- Job: keep drips off two batteries and the sealed plugs behind them in an open-topped steel tub. 20 needed yearly.
- Measure from the inner face of the tub's front wall, at the level of two cross members' top faces.
- The tub is 390 mm wide inside. Tabs of the side skirts reach 3 mm in through each side: 53 and 203 mm back, 20 and 8 mm above this level, and 328 mm back, 2 mm below it.
- The members offer M5 nuts in two rows, 15 and 358 mm back; each row has nuts at the middle and 150 mm to either side.
- Batteries lie from 119 to 317 mm back. Plugs lie from 392 to 428 mm; the lid of an electronics box starts at 423 mm, just below this level.
- A pipe coupling passes 13 mm above the members at mid-width.
- It carries only water and its own weight, and comes out at every battery change.
- Drains in the tub's floor remove what gets past.

This is a drip tray, so it needs neither a seal nor strength, only enough stiffness to be handled. I fold it from 1.5 mm 5052, which weighs about 0.7 kg and stands the damp without paint.

The sheet is 376 mm wide, leaving 7 mm to each side of the tub, and starts 2 mm behind the front wall. The skirts' tabs take 3 mm of that gap, which leaves 4 mm to the tabs. A sheet of 382 mm would leave only 1 mm, too little in a welded tub for a cover that is often lifted out. Its long edges turn up 15 mm. They stiffen the span between the members and keep water from running off over the sides, while the flat middle stays below the coupling.

The rear edge reaches 433 mm back, past the second member. It covers the batteries and the plugs fully, and ends 5 mm past the plugs and 10 mm over the box's lid. An edge at 413 mm would miss the job: the plugs' last 15 mm would stick out, 10 mm of them open to above as far as the lid. The price is that the cover must come out before the lid can. What drips from the lid's own front edge, some of it shed there by the cover, is still left to the seals. Six 6.6 mm holes give the M5 screws 1.6 mm of play for the welded members.

The part in CadQuery (millimetres):

```python
"""Battery cover. Keeps drips off the batteries and the plugs behind them; what gets past leaves by the floor's drains.

X runs back, with the front wall's inner face at x = -373; z = 0 is the level of the members' top faces.
"""

import cadquery as cq

TUB_T, TUB_HALF = 3, 198
TUB_IN = TUB_HALF - TUB_T
TUB_FRONT = -376
COVER_T = 1.5
COVER_TO = 60  # past the plugs and just over the lid of the electronics box
MEMBER_X = (TUB_FRONT + TUB_T, 0)
MEMBER_HOLES = (-150, 0, 150)
CLEARANCE = {3: 3.4, 4: 4.5, 5: 5.5, 6: 6.6, 8: 9, 12: 13}

MEMBER_HOLE = 15
COVER_SCREWS = [(x, y) for x in (MEMBER_X[0] + MEMBER_HOLE, MEMBER_X[1] - MEMBER_HOLE) for y in MEMBER_HOLES]

half = TUB_IN - 7  # the skirts' tabs reach 3 mm into this gap
start = MEMBER_X[0] + 2
bend = 2 * COVER_T  # outer radius; the inner one is COVER_T

cover = (
    cq.Workplane("YZ")
    .workplane(offset=start)
    .moveTo(-half, 15)
    .lineTo(-half, bend)
    .tangentArcPoint((-half + bend, 0), relative=False)
    .lineTo(half - bend, 0)
    .tangentArcPoint((half, bend), relative=False)
    .lineTo(half, 15)
    .lineTo(half - COVER_T, 15)
    .lineTo(half - COVER_T, bend)
    .tangentArcPoint((half - bend, COVER_T), relative=False)
    .lineTo(-half + bend, COVER_T)
    .tangentArcPoint((-half + COVER_T, bend), relative=False)
    .lineTo(-half + COVER_T, 15)
    .close()
    .extrude(COVER_TO - start)
)

screws = cq.Workplane("XY").pushPoints(COVER_SCREWS).circle(CLEARANCE[6] / 2).extrude(COVER_T)
cover = cover.cut(screws)

result = cover
```
